Attendants swap the battery of this guide cane in the street, so it needs a tray that lets the pack out to the rear but keeps it in when its 16 mm strap is open. The pack is 72 × 24 × 82 mm, 0.28 kg, with its socket on top, 25 mm behind the middle; the plug adds 24 mm. Measured from the axle's middle, the tray hangs from a deck whose underside is 130 mm up and whose rear edge is 55 mm back, by M3 screws 40 and 10 mm back, both 120 mm to the right. A brake drum of 48 mm radius ends 106 mm to the right, its 10 mm radius hub ends at 118 mm, and the tyre starts at 168 mm. Kerb drops load the pack with 43 N. Three trays a year.

An upright pack under the deck would have its plug and lead below the sheet. I lean it back by 14°, which brings the socket about 59 mm behind the axle, so the lead rises behind the deck's edge.

The pocket gives the pack 0.3 mm on each flank. The rear is open except for a lip 6 mm high: the attendant lifts the pack over it and slides it out, and with the strap undone the lip still holds it.

PA12 powder printing makes the leaning pocket and the level mounting shelf in one piece, without tooling. Walls are 2 mm. The shelf is 9 mm thick for two threaded inserts, and a 6 mm rib, 70 mm deep, carries the load from the pocket up to it. At 3 MPa in the rib, 43 N is light for its strength, though not for its stiffness beside the drum.

The pocket lies between drum and tyre, with its outer wall 148 mm out, 20 mm short of the tyre. Its inner wall, 119 mm out, stands 13 mm from the drum, and the strap takes over 1 mm of that. The pack hangs 15 mm outside the rib's middle, so a kerb drop bends the rib with 43 N × 15 mm = 0.65 N m. Over 61 mm of its 6 × 38 mm section, in PA12 of 1700 MPa, that swings the pocket's floor about 2 mm toward the drum, and the 2 mm wall below the rib adds more. With the pocket 10 mm further in, the gap would be 3 mm, and the strap would rub on the turning drum. The price is that the pack hangs 13 mm outside the screws. The shelf reaches 7 mm inside them and bears on the deck there, so a kerb drop pulls the two inserts with 43 N × 20 mm / 7 mm = 123 N, or 61 N each, which M3 inserts in PA12 hold several times over. A window in the front wall saves material.

CAD program (CadQuery, mm):

```python
"""Battery tray. The pack slides in from behind and drops behind a lip. The origin is the axle's middle; x forward, y left, z up."""

import cadquery as cq

INSERT_D, INSERT_L = 4, 6  # M3 heat-set insert
DECK_Z = 130  # underside
BATTERY_SIZE, BATTERY_AT, BATTERY_LEAN, TRAY_WALL = (72, 24, 82), (-15, -133.3, 24), 14, 2  # the pocket clears the brake drum by 13 mm
TRAY_SCREWS, TRAY_HANGER, TRAY_LIP = [(-40, -120), (-10, -120)], 6, 6


def block(x0, x1, y0, y1, z0, z1, plane="XY"):
    return (
        cq.Workplane(plane)
        .transformed(offset=(x0, y0, z0))
        .box(x1 - x0, y1 - y0, z1 - z0, centered=False)
    )


BATTERY_PLACE = cq.Plane(cq.Location(BATTERY_AT, (0, -BATTERY_LEAN, 0)))

long, wide, high = BATTERY_SIZE[0] / 2, BATTERY_SIZE[1] / 2 + 0.3, BATTERY_SIZE[2] - 3
inner = BATTERY_AT[1] + wide
tray = (
    block(-long, long + TRAY_WALL, -wide - TRAY_WALL, wide + TRAY_WALL, -TRAY_WALL, high, BATTERY_PLACE)
    .union(block(-long - 0.3 - TRAY_WALL, -long, -wide - TRAY_WALL, wide + TRAY_WALL, -TRAY_WALL, TRAY_LIP, BATTERY_PLACE))
    .union(block(TRAY_SCREWS[0][0] - 1, TRAY_SCREWS[1][0] + 7, inner, inner + TRAY_HANGER, DECK_Z - 70, DECK_Z))
    .union(block(TRAY_SCREWS[0][0] - 7, TRAY_SCREWS[1][0] + 7, TRAY_SCREWS[0][1] - 7, TRAY_SCREWS[0][1] + 7, DECK_Z - 9, DECK_Z))
    .cut(block(-long - 0.3, long, -wide, wide, 0, high + 1, BATTERY_PLACE))
    .cut(block(long, long + TRAY_WALL, 2 - wide, wide - 2, 22, high, BATTERY_PLACE))
)
screw_holes = (
    cq.Workplane("XY", origin=(0, 0, DECK_Z))
    .pushPoints(TRAY_SCREWS)
    .circle(INSERT_D / 2)
    .extrude(-(INSERT_L + 1.5))
)

result = tray.cut(screw_holes)
```
